Halfway along each side wall of a casualty basket, two wire mesh panels meet. An upright there supports the wall and holds the joint.

- It stands between two horizontal rails, 20 mm square, with 300 mm between them, and is welded to both. Its faces must be flush with theirs.
- Two M6 bolts cross it from outside to inside, 35 and 260 mm above the lower rail. They pull a clamping bar onto the mesh, and must not dent the post when tightened hard.
- A casualty thrown against the wall puts up to 375 N on the upright at mid-height.
- Rain, mud and washing down.
- 100 are made each year.

The upright is the same width as its rails, so I saw it from 20 x 20 x 1.5 mm S355 tube, 300 mm long, and it drops between them.

The side load is mild. 375 N in the middle of 300 mm makes 28 N m, or about 47 MPa. The bolt holes lie near the ends, where bending is low: at 40 mm from the top it is 7.5 N m, and the drilled section sees some 22 MPa.

The bolts are the real problem, since an M6 across an empty tube pulls its walls together. Both holes are therefore 10 mm, through both walls. Each takes a 10 mm steel sleeve, welded in flush, and the bolt then squeezes the sleeve. The weld also closes the tube at the hole. A jig drills both holes in one setting, so their spacing matches the clamping bar.

CAD program (FreeCAD, mm):

```python
"""Middle post."""

import FreeCAD as App
import Part
from FreeCAD import Vector

X, Z = Vector(1, 0, 0), Vector(0, 0, 1)
HULL_TOP = 370
RIM_T = 5
RIM_Z = HULL_TOP + RIM_T
TUBE = (20, 20, 1.5, 2.5)
T = TUBE[0]
WALL_H = 340
BEARER_Z = RIM_Z + T
FLOOR_Z = BEARER_Z + T
POST_L = WALL_H - 2 * T
CLAMP_BOLT_Z = (470, 695)
TUBE_SLEEVE_D = 10  # welded through the tubes at each M6 screw
MIDDLE_POST_HOLES = [(z - FLOOR_Z - T, X, TUBE_SLEEVE_D, 2) for z in CLAMP_BOLT_Z]


def rounded_bar(w, h, corner, length):
    """A bar along z, centred on the axis, with its long edges rounded."""
    bar = Part.makeBox(w, h, length, Vector(-w / 2, -h / 2, 0))
    return bar.makeFillet(corner, [e for e in bar.Edges if e.BoundBox.ZLength > length / 2])


def cut_tube(section, length, holes=()):
    """A sawn length of hollow section along z, with its cross holes."""
    w, h, wall, corner = section
    tube = rounded_bar(w, h, corner, length).cut(
        rounded_bar(w - 2 * wall, h - 2 * wall, corner - wall, length)
    )
    for along, face, size, walls in holes:
        deep = w if face.x else h
        at = face * (deep / 2) + Z * along
        tube = tube.cut(Part.makeCylinder(size / 2, deep * walls / 2, at, face * -1))
    return tube


def make_middle_post():
    return cut_tube(TUBE, POST_L, MIDDLE_POST_HOLES)


result = make_middle_post()
Part.show(result)
```
